Cover for the right half of a robot's shin; another half meets it at the middle plane. It hides plates and cables and takes knocks from balls and falls.

Measured from the knee axis and the shin's middle plane:

- The side plate's outer face is at 60 mm. It has M3 threads, 6 mm deep, at these places (forward, down): 4, 105; -28, 72; 34, 142; 25, 186.
- Screw heads at the ankle, 210 mm down, stand out to 63 mm.
- The other leg limits it to 78 mm from the middle plane.
- It may reach from 35 to 300 mm below the knee. On one leg a 6 mm cable comes in through the side plate: within 15 mm fore and aft of the knee axis, keep the side clear above 50 mm.
- Moving parts need an opening 44 mm to this side of the middle: in front below 115 mm; behind above 95 mm and below 165 mm. The front opening must widen from 240 mm down, to 57 mm at 275 mm, for the rolling ankle.
- It is white, and comes off with a hex key.

Ten a year.

A curved, thin cover at ten a year can't pay for a mould, so I print it in nylon powder, 2 mm thick, then sand and paint it. PA12 gives under a knock where a brittle plastic would crack.

The side bulges to about 70 mm, well inside the limit, and clears the ankle's screw heads. The upper edge dips to 52 mm for the cable. Front and back are open to 46 mm from the middle, and the front flares to 58 mm at its foot, where the ankle rolls. What remains is a band across the front above 109 mm and one across the back between 104 and 158 mm, which tie the side wall round the corners. The edge stops 0.5 mm short of the middle plane, so the halves never press on each other.

Four 11 mm posts stand on the side plate. Each leaves 2 mm under the head of an M3 x 8, so the screw uses the full 6 mm of thread. At the top post the cover is only 64 mm out, so a cap head, 3 mm high, would stand 1 mm proud there. All four screws must therefore be button heads, 1.65 mm high, which are sunk everywhere. The upper front and lower rear edges run level through the wall and end blunt, not as a feather.

The part in build123d (millimetres):

```python
"""Right shin shell."""

import functools
import math
from build123d import *

SHIN = 210
CLEAR = {2.5: 2.9, 3: 3.4, 4: 4.5, 5: 5.5}  # ISO 273 medium
HEAD_ROOM = {3: 6.5, 4: 8, 5: 10}  # ISO 4762 heads
WALL = 2  # printed covers
SEAM = 0.5
BIG_HORN = 54
CHEEK = 6  # plates on both sides of a large servo
CHEEK_OUT = BIG_HORN + CHEEK
SHIN_COVER_SPOTS = [(-4, -105), (28, -72), (-34, -142), (-25, -186)]
SHIN_ROWS = [(-15, 62.8, -46, 53), (-56, 63.2, -68, 53), (-110, 66, -84, 55), (-190, 70, -96, 60), (-285, 69, -102, 58)]  # z, half width, front, rear
SHIN_CORNER, SHIN_ARCH, SHIN_ARCH_W, SHIN_FLARE, SHIN_SEAM = 16, -109, 46, 58, -150
SHIN_BRIM = -51  # the upper edge runs level through the front wall, so that it ends blunt
SHIN_HEM = -192  # the lower edge runs level here, square through the rear wall
X = Vector(1, 0, 0)
Y = Vector(0, 1, 0)


def on(axis, level, spots):
    """Spots in a plane across an axis as points: (y, z) across X, (x, z) across Y, (x, y) across Z."""
    return [Vector(level, u, v) if axis.X else Vector(u, level, v) if axis.Y else Vector(u, v, level) for u, v in spots]


CUT, KEEP = Mode.SUBTRACT, Mode.INTERSECT
UNDER, OVER = (Align.CENTER, Align.CENTER, Align.MAX), (Align.CENTER, Align.CENTER, Align.MIN)


def outline(*corners):
    """A sketch through corners (u, v, radius)."""
    with BuildSketch() as sketch:
        Polygon(*[c[:2] for c in corners], align=None)
        for u, v, radius in corners:
            if radius:
                fillet(sketch.vertices().sort_by_distance((u, v, 0))[0], radius)
    return sketch.sketch


def twin(*half):
    """An outline from its right half, top to bottom."""
    return outline(*[(-u, v, r) for u, v, r in half], *half[::-1])


def oblong(u0, u1, v0, v1, radius=0):
    (u0, u1), (v0, v1) = sorted((u0, u1)), sorted((v0, v1))
    return outline((u0, v0, radius), (u1, v0, radius), (u1, v1, radius), (u0, v1, radius))


def slab(sketch, axis, a, b, mode=Mode.ADD):
    """Extrudes a sketch along an axis from a to b."""
    a, b = sorted((a, b))
    plane = Plane.YZ.offset(a) if axis.X else Plane.XZ.offset(-a) if axis.Y else Plane.XY.offset(a)
    return extrude(plane * sketch, amount=b - a, dir=axis, mode=mode)


def mouths(points, out):
    return Locations(*[Plane(p, z_dir=out).location for p in points])


def drill(points, out, diameter, depth):
    with mouths(points, out):
        Cylinder(diameter / 2, depth, align=UNDER, mode=CUT)


def boss(points, out, diameter, height):
    with mouths(points, out):
        Cylinder(diameter / 2, height, align=OVER)


@functools.cache
def shin_body(wall=0.0):
    return Solid.make_loft([(Pos(0, 0, z - bool(wall) * math.copysign(1, -z - SHIN / 2) * (k in (0, len(SHIN_ROWS) - 1))) * oblong(wall - w, w - wall, front + 1.15 * wall, rear - wall, SHIN_CORNER - wall)).wire() for k, (z, w, front, rear) in enumerate(SHIN_ROWS)])


side = -1

with BuildPart() as part:
    add(shin_body())
    add(shin_body(WALL), mode=CUT)
    with BuildPart(mode=Mode.PRIVATE) as posts:
        boss(on(X, side * CHEEK_OUT, SHIN_COVER_SPOTS), side * X, 11, 12)
        add(shin_body(WALL / 2), mode=KEEP)
    add(posts.part)
    with BuildPart(mode=Mode.PRIVATE) as seam:  # the line across the side
        slab(oblong(-110, 70, SHIN_SEAM - SEAM, SHIN_SEAM + SEAM), X, -80, 80)
        add(shin_body(SEAM), mode=CUT)
    add(seam.part, mode=CUT)
    slab(outline((-50, -41, 4), (-61, SHIN_BRIM, 3), (-110, SHIN_BRIM, 0), (-110, -272, 14), (-66, -283, 20), (40, -222, 25), (55, SHIN_HEM, 6), (66, SHIN_HEM, 0), (66, -92, 0), (28, -52, 12), (-22, -52, 12)), X, side * SEAM, side * 80, KEEP)
    slab(twin((SHIN_ARCH_W, SHIN_ARCH, 8), (SHIN_ARCH_W, -248, 12), (SHIN_FLARE, -258, 5), (SHIN_FLARE, -300, 0)), Y, -120, -40, CUT)
    slab(oblong(-SHIN_ARCH_W, SHIN_ARCH_W, -300, -158, 8), Y, 30, 80, CUT)
    slab(oblong(-SHIN_ARCH_W, SHIN_ARCH_W, -104, 0, 8), Y, 30, 80, CUT)
    drill(on(X, side * CHEEK_OUT, SHIN_COVER_SPOTS), -side * X, CLEAR[3], 15)
    drill(on(X, side * (CHEEK_OUT + 2), SHIN_COVER_SPOTS), -side * X, HEAD_ROOM[3], 15)

result = part.part
```
